Three of these gears go into each 3:1 gearbox, 900 a year. Each runs between a 36-tooth sun and a 72-tooth ring, module 0.6, 20 degree pressure angle, with its centre 16.2 mm from the sun's. The sun's teeth are 8 mm wide.

It turns on a hardened 3 mm pin, at up to 4,000 rpm, on a 7 mm long cage of 1 mm needles. The needles run directly on pin and gear, with 0.008 mm of play. Two thrust washers, 6 mm across, stand 7.2 mm apart on either side.

Sun and ring each press on a tooth with 11 N at full thrust and 22 N at the motor's limit; the direction reverses with every stroke. Each gear gives 0.014 mm of the backlash. Grease for life.

Centre distance gives the teeth: 16.2 x 2 / 0.6 = 54, less the sun's 36, leaves 18. The pitch circle is 10.8 mm and the tips are 12 mm across.

The teeth are lightly loaded, at 22 N on 7 mm of face. The bore sets the material, because it is the needles' outer race and must be hard. So I use 16MnCr5, turned from bar, hobbed and case-hardened; the core stays tough under reversing load. Bore and faces are ground afterwards, which takes out the distortion.

The bore is 3 + 2 x 1 + 0.008 = 5.008 mm. Between it and the tooth roots, 9.3 mm across, 2.1 mm of wall remains.

At 7 mm wide the gear has 0.2 mm of end play between its washers, and stays within the sun's 8 mm. The teeth are cut 0.014 mm thin for the backlash. There is no hub, so blanks can be hobbed in a stack.

CAD program (CadQuery, mm):

```python
"""Planet."""

import math
import cadquery as cq

MODULE, PRESSURE_ANGLE, BACKLASH = 0.6, 20, 0.028
TOOTH_THINNING = BACKLASH / 2  # each gear of a mesh gives half of the backlash
PLANET_TEETH = 18
PLANET_W = 7
PIN_D = 3
NEEDLE_D = 1
NEEDLE_PLAY = 0.008
PLANET_BORE = PIN_D + 2 * NEEDLE_D + NEEDLE_PLAY


def polar(radius, angle):
    return radius * math.cos(math.radians(angle)), radius * math.sin(math.radians(angle))


def gear_outline(teeth, root_d, tip_d, thinning):
    """Involute teeth, the first centred on x; each flank is an arc through three points of the involute."""
    alpha = math.radians(PRESSURE_ANGLE)
    pitch_r, root, tip = MODULE * teeth / 2, root_d / 2, tip_d / 2
    base = pitch_r * math.cos(alpha)

    def half_angle(r):
        a = math.acos(base / max(r, base))
        return math.degrees((math.pi * MODULE / 2 - thinning) / (2 * pitch_r) + math.tan(alpha) - alpha - math.tan(a) + a)

    start = max(root, base)
    step = 360 / teeth
    outline = cq.Workplane("XY").moveTo(*polar(root, -half_angle(root)))
    for k in range(teeth):
        middle = k * step
        if root < base:
            outline = outline.lineTo(*polar(base, middle - half_angle(base)))
        outline = (
            outline
            .threePointArc(polar(pitch_r, middle - half_angle(pitch_r)), polar(tip, middle - half_angle(tip)))
            .threePointArc(polar(tip, middle), polar(tip, middle + half_angle(tip)))
            .threePointArc(polar(pitch_r, middle + half_angle(pitch_r)), polar(start, middle + half_angle(start)))
        )
        if root < base:
            outline = outline.lineTo(*polar(root, middle + half_angle(root)))
        outline = outline.threePointArc(
            polar(root, middle + step / 2), polar(root, middle + step - half_angle(root))
        )
    return outline.close()


def tip_d(teeth):
    return MODULE * (teeth + 2)


def root_d(teeth):
    return MODULE * (teeth - 2.5)


teeth = gear_outline(
    PLANET_TEETH, root_d(PLANET_TEETH), tip_d(PLANET_TEETH) + MODULE / 4, TOOTH_THINNING
).extrude(PLANET_W)

planet = (
    cq.Workplane("XY")
    .circle(tip_d(PLANET_TEETH) / 2)
    .circle(PLANET_BORE / 2)  # the needles' outer race
    .extrude(PLANET_W)
    .intersect(teeth)
)

result = planet
```
